This part is the backbone of a foot-operated motorcycle lift stand. Positions run along it from the column's axis (pedal end negative) and up from the floor.

- Ties two steel feet, 25 mm square tubes lying crosswise with inner faces at ±155 mm and centres at ±167.5 mm.
- Carries a 35 mm square tubular column at 0 and a 15 x 30 mm tubular pivot post at −145 mm. Both are open below and stand 22.5 mm above the floor.
- Loads, raised: 270 N·m at the column's root; at the pivot, 60 mm up, 1500 N down and 1370 N toward the pedal end. Each foot bears 750 N. No permanent set at 1.5 times this.
- Two spring hooks of 1.3 mm wire catch it at −32 mm, 14 mm up, about 23 mm either side of the middle.
- Rain and pressure washing; water must leave it and both posts.
- 2,000 a year.

The column tries to roll its root over, so the top wall matters as much as the overall section. I use 50 x 20 x 3 mm S355 tube, sawn 310 mm long to fit between the feet and welded to them. Its top is at 22.5 mm, so its underside clears the floor by 2.5 mm.

Bending peaks under the column: 1500 x 145 + 1370 x 47.5 − 750 x 167.5 = 157 N·m. Through the drain holes the section modulus is about 1980 mm³, giving 79 MPa, or 119 MPa at 1.5 times the load.

The 50 mm width puts the side walls 22 to 25 mm from the middle, right where the springs come down, so a 5 mm cross hole takes both hooks and no bracket is needed. Two more 5 mm holes go right through, top and bottom, under the column and the pivot post. They drain all three tubes. All the holes are drilled in one jig.

CAD program (CadQuery, mm):

```python
"""Spine. The origin is on the column's axis at the tube's mid-height, 12.5 mm above the floor; the pedal end is at -X."""

import cadquery as cq

SQUARE_TUBE = (25, 25, 1.5, 2.5)  # feet
FLAT_TUBE = (50, 20, 3, 4.5)  # spine; its top wall carries the column's moment
SQUARE = SQUARE_TUBE[0]
A = (-145, 60)
SPINE_L = 310
BASE_Z = SQUARE / 2
HOOK_HOLE, HOOK_HOLE_D = (-32, 14), 5
VENT_D = 5  # vents and drains
DRAINS_X = (A[0], 0)  # under the two posts


def tube(stock, length):
    """A sawn length along X, centred on the origin."""
    w, h, wall, r = stock
    outer = cq.Workplane("XY").box(length, w, h).edges("|X").fillet(r)
    bore = (
        cq.Workplane("XY")
        .box(length, w - 2 * wall, h - 2 * wall)
        .edges("|X")
        .fillet(r - wall)
    )
    return outer.cut(bore)


hook_hole = (
    cq.Workplane("XZ")
    .center(HOOK_HOLE[0], HOOK_HOLE[1] - BASE_Z)
    .circle(HOOK_HOLE_D / 2)
    .extrude(FLAT_TUBE[0], both=True)
)
drains = (
    cq.Workplane("XY")
    .pushPoints([(x, 0) for x in DRAINS_X])
    .circle(VENT_D / 2)
    .extrude(FLAT_TUBE[1], both=True)
)

spine = tube(FLAT_TUBE, SPINE_L).cut(hook_hole).cut(drains)

result = spine
```
